The pin carries 15 A from a solar cable's plug to a fuse inside a sealed connector. Take depths from the connector's mouth.

The partner's socket fits a 4.0 mm pin and opens at 18.5 mm depth. The pin must enter it by at least 6 mm, yet stay 11.5 mm or more behind the mouth, out of a finger's reach. A guide hole 4.75 mm across runs from 23 to 27.5 mm. Behind it is a well 6.0 mm across. A solid copper wire, 2.6 mm thick, comes from the fuse and ends at 31.2 mm; it has to be joined permanently before the housing slides on from the front.

The wire alone fixes the pin lengthwise. Heat shifts it by about 0.1 mm, so allow 0.5 mm before anything stops it going forward. Plugging rubs with about 10 N. The air can be damp and salty. We need 50,000 a year at low cost.

Copper ETP conducts best for the money, and tin keeps the damp from corroding it. Turning from 6 mm bar would send more than half the copper to chips, so the blank is cold headed from wire. That rules out undercuts and keeps the rear hole short: 2.7 mm across and 6.5 mm deep, 2.4 diameters.

The 4 mm front carries 15 A on 12.6 mm², or 1.2 A/mm². Its tip, rounded to 1 mm, lies 12 mm behind the mouth, so it enters the socket by 6.5 mm. A 4.6 mm shank slides in the guide with 0.15 mm of play. Behind it a 5.8 mm collar passes through the well and stands 0.5 mm off its floor, which limits forward travel without straining the wire.

The wire is crimped. A hexagon die closes the 4.2 mm barrel to 3.6 mm over the flats along 5 mm, and squeezes the wire from 5.3 to 4.5 mm². The closed barrel still passes the well easily.

The part in CadQuery (millimetres):

```python
"""Pin contact, as crimped. x runs forward from the housing's rear face; the mouth is at x = MALE_L, so depth is MALE_L - x."""

import math
import cadquery as cq

WELL_FLOOR = 10
MALE_L = 37.5
FLOAT = 0.5  # between collar and well floor
COLLAR_D, COLLAR_L, EDGE_R = 5.8, 1.2, 0.2
CRIMP_D, CRIMP_L, CRIMP_HOLE_D, CRIMP_HOLE_L = 4.2, 7.8, 2.7, 6.5
CRIMP_FLATS, CRIMP_BORE, CRIMP_DIE_L, CRIMP_GROWTH = 3.6, 2.4, 5, 1.1  # as closed: the wire is squeezed by 15 %
PIN_D, PIN_BACK, PIN_TIP_R = 4, 12, 1  # PV male pin, set back beyond a test finger's reach
SHANK_D, SHANK_L, SHANK_LEAD = 4.6, 4.5, 0.5  # the pin's, in its guide
HOLE_POINT = 118
POINT_SLOPE = 0.5 / math.tan(math.radians(HOLE_POINT / 2))
COLLAR_END = WELL_FLOOR - FLOAT
COLLAR_AT = COLLAR_END - COLLAR_L
CRIMP_END = COLLAR_AT - CRIMP_L
SHANK_END = COLLAR_END + SHANK_L
PIN_END = MALE_L - PIN_BACK

die_end = CRIMP_END + CRIMP_DIE_L
bottom = CRIMP_END + CRIMP_HOLE_L


def is_collar_edge(edge):
    """The collar's rim and root towards the crimp, and its root towards the shank."""
    if edge.geomType() != "CIRCLE":
        return False
    x = edge.Center().x
    at_crimp = abs(x - COLLAR_AT) < 0.01
    at_shank = abs(x - COLLAR_END) < 0.01 and abs(edge.radius() - SHANK_D / 2) < 0.01
    return at_crimp or at_shank


# round body, from the end of the crimped length to the tip
body = (
    cq.Workplane("XY")
    .polyline([
        (die_end, CRIMP_HOLE_D / 2),
        (die_end, CRIMP_D / 2),
        (COLLAR_AT, CRIMP_D / 2),
        (COLLAR_AT, COLLAR_D / 2),
        (COLLAR_END, COLLAR_D / 2),
        (COLLAR_END, SHANK_D / 2),
        (SHANK_END, SHANK_D / 2),
        (SHANK_END + SHANK_LEAD, PIN_D / 2),
        (PIN_END, PIN_D / 2),
        (PIN_END, 0),
        (bottom + CRIMP_HOLE_D * POINT_SLOPE, 0),
        (bottom, CRIMP_HOLE_D / 2),
    ])
    .close()
    .revolve(360, (0, 0, 0), (1, 0, 0))
)
body = body.edges().filter(is_collar_edge).fillet(EDGE_R)
body = body.faces(">X").edges().fillet(PIN_TIP_R)

# hexagonal crimp, with corners on y
corner_r = CRIMP_FLATS / 2 / math.cos(math.radians(30))
corners = [
    (corner_r * math.cos(math.radians(a)), corner_r * math.sin(math.radians(a)))
    for a in range(0, 360, 60)
]
crimp = (
    cq.Workplane("YZ", origin=(CRIMP_END - CRIMP_GROWTH, 0, 0))
    .polyline(corners)
    .close()
    .circle(CRIMP_BORE / 2)
    .extrude(CRIMP_DIE_L + CRIMP_GROWTH)
)

result = body.union(crimp)
```
